Please design the plate on which a palletizing robot's pedestal and cabinet stand.

Datum: cabinet front wall x = 0, centre line y = 0, plate top z = 0.

- The cabinet is 1,255 long and 390 wide, with its front corners cut off at 22 × 22. Its outward lips reach 27 beyond the walls.
- Lip screws are M6: at x = 50, 200, 245, 455, 497, 850 and 1,215, y = ±209; at (−14, 0); at (1,269, ±60).
- A switchgear panel takes M6 at x = 620, 870 and 1,120, y = 19.
- The column's foot, 20 thick, is welded on top, centred at x = 350.
- Four M16 floor anchors pass through foot and plate at x = 350 ± 85, y = ±162.

The arm tilts the pedestal with up to 1.8 kN m. The hall is dusty, with the odd splash. We build 300 a year.

The plate spreads the cabinet over the floor and gives every lip a thread. The tilt goes from the column's foot straight into the anchors. If the plate pivots about the far pair, each near anchor pulls 1,800 / (2 × 0.17) = 5.3 kN, clamped through 30 mm of steel.

So 10 mm of S235 is enough here, and it gives the M6 screws 10 mm of thread without nuts underneath. The blank is laser cut; the twenty M6 holes are then drilled and tapped through.

The outline stands 2 mm outside the lips: 1,313 × 448 mm. Its front corners are cut off at 40 × 40 to follow the cabinet's own cut corners, and all corners are rounded to 10 mm. The anchor holes are 20 mm, which leaves room to set M16 anchors drilled in place.

The model, in build123d:

```python
"""Base plate."""

from functools import cache
from build123d import *

FLOOR = 10  # thickness of the plate, down from its top at z = 0
ARM_X = 350  # J1 axis, behind the front wall
LIP = 27
LENGTH = 1255
WIDTH = 390
SIDE = WIDTH / 2
LIP_SCREW_Y, FRONT_LIP_X, MIDDLE_LIP_X, REAR_LIP_X = SIDE + 14, (50, 200), (245, 455), (497, 850, 1215)
BACK_LIP_Y = (-60, 60)
ANCHORS = (170, 324)
MOUNT_LIP = 30
MOUNT_FLOOR_X = (620, 870, 1120)
LIP_SPOTS = [(x, i * LIP_SCREW_Y) for x in FRONT_LIP_X + MIDDLE_LIP_X + REAR_LIP_X for i in (-1, 1)] + [(SIDE - LIP_SCREW_Y, 0)] + [(LENGTH + LIP_SCREW_Y - SIDE, y) for y in BACK_LIP_Y]
ANCHOR_SPOTS = [(ARM_X + i * ANCHORS[0] / 2, k * ANCHORS[1] / 2) for i in (-1, 1) for k in (-1, 1)]


def outline(points):
    """A sketch with straight sides; a third number rounds that corner."""
    face = Face(Wire.make_polygon([p[:2] for p in points]))
    for x, y, r in (p for p in points if len(p) == 3):
        face = face.fillet_2d(r, [face.vertices().sort_by_distance((x, y, 0))[0]])
    return face if face.normal_at().Z > 0 else -face


def holes(spots, d):
    """Round holes in the current sketch."""
    with Locations(*spots):
        Circle(d / 2, mode=Mode.SUBTRACT)


MOUNT_FLOOR_SPOTS = [(x, MOUNT_LIP - 11) for x in MOUNT_FLOOR_X]


@cache
def make_base_plate():
    """It is levelled on shims and held down by four M16 floor anchors, which are drilled and tightened with only the middle panels off."""
    x0, x1, y = -LIP - 2, LENGTH + LIP + 2, SIDE + LIP + 2
    with BuildPart() as plate:
        with BuildSketch():
            add(outline([(x0, 40 - y, 10), (x0 + 40, -y, 10), (x1, -y, 10), (x1, y, 10), (x0 + 40, y, 10), (x0, y - 40, 10)]))
            holes(ANCHOR_SPOTS, 20)
            holes(LIP_SPOTS + MOUNT_FLOOR_SPOTS, 6)
        extrude(amount=-FLOOR)
    return plate.part


result = make_base_plate()
```
